- Visible cover at the wall end of a lamp. It hides bracket and terminals, and it also carries the lamp's arm.
- Datum: the arm's axis, square to the wall.
- Arm: its stem seats 33 mm from the wall with a 22.5 mm collar. An M10x1 spigot passes through and takes a nut with an 18 mm toothed washer behind. A 2 mm pin, 8.2 mm to the right of the axis seen from the front, enters by 1.3 mm and stops rotation.
- Bracket: two ears, 82.8 mm across and 10 mm wide, tapped M4 at 9 mm from the wall, on a line 24 degrees clockwise from plumb seen from the front.
- Loads: 3.5 N m twist about the axis; 100 N down (a hand's pull) at 130 mm from the wall, or 30 N sideways at 248 mm.
- No more than 100 mm across; edge flat on the wall. Dark satin look, dry room.
- 2,000 a year; no press available.

A round cap without a press means spinning: a DC01 disc, 1.5 mm thick, is formed over a mandrel and then blackened.

The outside is 87 mm, so the inside is 84 mm and slips over the ears. The middle stays flat for about 23 mm, enough to seat the 22.5 mm collar. From there a dome of 50 mm radius runs outward, which is stiffer than a flat disc under the arm's bending load. A ring bead and a rounded edge lead into a straight skirt 18 mm deep, so the radial screws meet a plain cylinder.

The twist puts 3,540 / 8.2 = 432 N on the pin. Over 1.3 mm of sheet that is 166 MPa of bearing pressure, before the nut's friction helps. The 2.2 mm pin hole leaves 1.9 mm of metal to the 10.4 mm middle hole.

All holes are drilled after forming, in one jig, so that pin and cover screws agree and the arm comes out level. The cover holes are 4.8 mm, for play on the wall.

The part in FreeCAD (millimetres):

```python
"""Backplate. The origin is on the arm's axis, in the front face of the seat; z points to the wall, x to the right seen from the front, and y down."""

import math
import FreeCAD as App
import Part
from FreeCAD import Vector

PLATE_T = 1.5
LAMP_HOLE = 10.4
PIN_D = 2
KEY_R, KEY_HOLE = LAMP_HOLE / 2 + 1.5 * PIN_D, 2.2  # a pin in the stem's end keys it to the backplate
PLATE_D, PLATE_H, SEAT_D, SEAT_R, PLATE_DOME_R = 87, 33, 24, 3, 50
DOME_FOOT = (32.5, 11.5)  # radius and depth where the dome ends
BEADS = [(2, -66), (2, 92), (0.8, -118)]  # radius and turn of hollow, ring bead and valley
COVER_HOLE = 4.8
COVER_Z = 9
COVER_ANGLE = 24
EAR_ANGLE = 90 - COVER_ANGLE  # from level


def follow_arc(station, radius, turn):
    """Station (x, z, heading) at the end of a tangent arc; a positive turn is to the left."""
    x, z, heading = station
    end = heading + math.radians(turn)
    r = math.copysign(radius, turn)
    return (
        x + r * (math.sin(end) - math.sin(heading)),
        z + r * (math.cos(heading) - math.cos(end)),
        end,
    )


def plate_line():
    """Outside of the backplate, from the seat to the skirt: start, then middle and end of each arc."""
    run, rise = DOME_FOOT[0] - SEAT_D / 2, DOME_FOOT[1]
    slope = math.atan2(rise, run)
    half = math.asin(math.hypot(run, rise) / 2 / PLATE_DOME_R)
    dome_x = SEAT_D / 2 - PLATE_DOME_R * math.sin(slope - half)
    dome_z = PLATE_DOME_R * math.cos(slope - half)

    # fillet between the flat seat and the dome
    reach = PLATE_DOME_R - SEAT_R
    seat_turn = math.acos((dome_z - SEAT_R) / reach)
    stations = [(dome_x + reach * math.sin(seat_turn), 0, 0)]

    arcs = [
        (SEAT_R, math.degrees(seat_turn)),
        (PLATE_DOME_R, math.degrees(slope + half - seat_turn)),
        *BEADS,
    ]
    for radius, turn in arcs:
        start = stations[-1]
        stations += [follow_arc(start, radius, turn / 2), follow_arc(start, radius, turn)]

    start = stations[-1]
    rise = math.sin(start[2])
    radius, turn = (PLATE_D / 2 - start[0]) / (1 - rise), math.degrees(math.acos(rise))
    stations += [follow_arc(start, radius, turn / 2), follow_arc(start, radius, turn)]
    return stations


def arc_edges(points):
    """Chain of arcs through start, then middle and end of each arc."""
    return [Part.Arc(*points[i : i + 3]).toShape() for i in range(0, len(points) - 2, 2)]


def wall_section(line, thickness):
    """One thickness of sheet inside the line."""
    outside = [Vector(x, 0, z) for x, z, _ in line]
    inside = [
        Vector(x - thickness * math.sin(a), 0, z + thickness * math.cos(a)) for x, z, a in line
    ]

    skirt = Part.makePolygon([
        outside[-1],
        Vector(PLATE_D / 2, 0, PLATE_H),
        Vector(PLATE_D / 2 - thickness, 0, PLATE_H),
        inside[-1],
    ])
    seat = Part.makePolygon([
        inside[0],
        Vector(LAMP_HOLE / 2, 0, thickness),
        Vector(LAMP_HOLE / 2, 0, 0),
        outside[0],
    ])
    edges = arc_edges(outside) + skirt.Edges + arc_edges(inside[::-1]) + seat.Edges
    return Part.Face(Part.Wire(edges))


outline = wall_section(plate_line(), PLATE_T)
plate = outline.revolve(Vector(0, 0, 0), Vector(0, 0, 1), 360)

ear = math.radians(EAR_ANGLE)
cover_axis = Vector(math.cos(ear), -math.sin(ear), 0)
cover_holes = Part.makeCylinder(
    COVER_HOLE / 2,
    2 * PLATE_D,
    Vector(0, 0, PLATE_H - COVER_Z) - cover_axis * PLATE_D,
    cover_axis,
)
key_hole = Part.makeCylinder(KEY_HOLE / 2, 3 * PLATE_T, Vector(KEY_R, 0, -PLATE_T))

result = plate.cut(cover_holes).cut(key_hole)
Part.show(result)
```
